- Main frame of a small racing quadcopter; everything else is fixed to it. 2,000 a year.
- Datum: the point midway between the motors, x left, y to the tail.
- Motors at (±40.5, ±44.2) mm. Each has four M2 screws from below on a 9 mm circle, lying along x and y. A 3 mm clip turns just under each motor, and the shaft ends 1.4 mm below its seat.
- Circuit boards: four M2 screws, 16 x 16 mm, about the datum.
- Canopy: M2 screws at (±10.8, -29.7). Post: M2 screw at (0, 33).
- Three 1.1 mm leads run side by side from each motor to the boards. Two 1.9 mm battery leads pass down between y 14 and y 29.
- Loads: 20 N upward at any one motor in a hard landing; 1.4 N of lift at each in flight.
- Every gram counts. We can't cut carbon laminate.

The landing load decides the section. I run a 4.2 mm wide arm to each motor, which leaves room for the three leads side by side, 3.4 mm in all. Its weakest section lies up to 43 mm from the motor's axis, where the window beside it begins. There 20 N x 43 mm over about 2.75 mm³ gives 310 MPa. That would yield 6061-T6, so the sheet is 7075-T6, 2 mm thick, which holds about 500.

A flat outline suits the laser: one pass cuts the arms, the windows and every hole, with no bends. Braces run from each motor to the nose or tail and stiffen the arms, and the windows between them save weight. The middle window, behind the boards, lets the battery leads through.

M2 screws get 2.2 mm holes. Under each motor a 4 mm hole clears the clip by 0.5 mm all round, and it also lets a tool reach the shaft's end from below. Tumbling breaks the edges by about 0.2 mm, so they don't cut the leads.

The part in build123d (millimetres):

```python
"""Plate."""

import functools
import math
from build123d import *

M2_CLEAR = 2.2
DIAGONAL, ARM_ANGLE = 120, 47.5
ARM_COS, ARM_SIN = math.cos(math.radians(ARM_ANGLE)), math.sin(math.radians(ARM_ANGLE))
MOTOR_X, MOTOR_Y = DIAGONAL / 2 * ARM_COS, DIAGONAL / 2 * ARM_SIN
ROTORS = [("rear right", -1, 1, -1, 57, 65), ("front right", -1, -1, 1, 118, 130), ("rear left", 1, 1, 1, 122, 110), ("front left", 1, -1, -1, 55, 42)]
PLATE_T, PLATE_EDGE = 2, 0.2  # its edges are broken by tumbling
ARM_W, DECK_W = 4.2, 20.6
LOBE_W, LOBE_REACH, BUMPER = 5.6, 7.5, 6.2
BRACE_R, BRACE_APEX = 60, -23.2
MOTOR_PCD, CLIP_HOLE = 9, 4  # micro motor mount, four M2 on a 9 mm circle
STACK_PITCH = 16  # 16 x 16 stack pattern, M2
FOOT_X, FOOT_Y, POST_Y = 10.8, -29.7, 33
NOSE_SLOT = (11.6, 4, -29)  # width, length, y
STACK_HOLES = [(sx * STACK_PITCH / 2, sy * STACK_PITCH / 2) for sx in (-1, 1) for sy in (-1, 1)]
FOOT_HOLES = [(-FOOT_X, FOOT_Y), (FOOT_X, FOOT_Y)]
MOTOR_AXES = [(side * MOTOR_X, end * MOTOR_Y) for _, side, end, *_ in ROTORS]
MOTOR_FEET = [(MOTOR_PCD / 2, 0), (0, MOTOR_PCD / 2), (-MOTOR_PCD / 2, 0), (0, -MOTOR_PCD / 2)]
MOTOR_HOLES = [(x + u, y + v) for x, y in MOTOR_AXES for u, v in MOTOR_FEET]


def outline(corners):
    """A face through corners (x, y, radius), each rounded by its radius."""
    points, edges, ends = [Vector(x, y) for x, y, _ in corners], [], []
    for k, corner in enumerate(points):
        back, on, radius = (points[k - 1] - corner).normalized(), (points[(k + 1) % len(points)] - corner).normalized(), corners[k][2]
        reach = radius / math.tan(math.radians(back.get_angle(on)) / 2)
        ends.append((corner + back * reach, corner + on * reach))
    for k, (start, end) in enumerate(ends):
        edges.append(Edge.make_line(ends[k - 1][1], start))
        if corners[k][2]:
            edges.append(Edge.make_tangent_arc(start, points[k] - start, end))
    face = Face(Wire(edges))
    return face if face.normal_at().Z > 0 else -face


def other_side(corners):
    return [(-x, y, radius) for x, y, radius in reversed(corners)]


def arm_edge(x, side):
    """The y of an arm's edge at x: side +1 faces the brace, -1 the craft's flank."""
    return (x * ARM_SIN + side * ARM_W / 2) / ARM_COS


def motor_pad(end):
    """The lobes and bumper round one motor, from the flank to the brace."""
    half, reach = LOBE_W / 2, LOBE_REACH
    lobes = [(half, -reach, 1.2), (half + 0.2, -half - 0.2, 1.5), (reach, -half, 1.2), (reach, 2, 1.5), (BUMPER + 0.2, 3.4, 1.5), (BUMPER, BUMPER, 1.6),
             (3.4, BUMPER + 0.2, 1.5), (2, reach, 1.5), (-half, reach, 1.2)]
    lobes += [(-half, half, 1.2), (-6.6, half, 1.2), (-7.6, 1, 1.5)] if end > 0 else [(-half, 4.2, 1.2)]
    root_y = MOTOR_Y - reach
    root = ((root_y * ARM_COS + ARM_W / 2) / ARM_SIN, end * root_y, 5)
    return [(DECK_W / 2, end * arm_edge(DECK_W / 2, -1), 4), root] + [(MOTOR_X + u, end * (MOTOR_Y + v), radius) for u, v, radius in lobes]


@functools.cache
def make_plate():
    flank = motor_pad(-1)[::-1] + motor_pad(1) + [(3.6, 34.6, 1.5), (2, 36.4, 2)]
    front_window = [(9.8, -arm_edge(9.8, 1), 1.5), (35.8, -arm_edge(35.8, 1), 0.9), (13.7, -31.2, 1), (13.1, -27.3, 2.5), (7.4, -26, 2)]
    rear_window = [(8.2, arm_edge(8.2, 1), 1.2), (36.6, arm_edge(36.6, 1), 1), (5, 31.8, 1.2)]
    lead_window = [(5.6, 12.5, 1.5), (2.4, 29.4, 2)]
    with BuildPart() as plate:
        with BuildSketch():
            add(outline([(0, BRACE_APEX, BRACE_R)] + flank + other_side(flank)))
            for window in (front_window, other_side(front_window), rear_window, other_side(rear_window), lead_window + other_side(lead_window)):
                add(outline(window), mode=Mode.SUBTRACT)
            with Locations((0, NOSE_SLOT[2])):
                RectangleRounded(*NOSE_SLOT[:2], 1.2, mode=Mode.SUBTRACT)
        extrude(amount=PLATE_T)
        chamfer(plate.edges().group_by(Axis.Z)[-1], PLATE_EDGE)
        with Locations(*MOTOR_HOLES, *STACK_HOLES, *FOOT_HOLES, (0, POST_Y)):
            Hole(M2_CLEAR / 2)
        with Locations(*MOTOR_AXES):
            Hole(CLIP_HOLE / 2)
    return plate.part


result = make_plate()
```
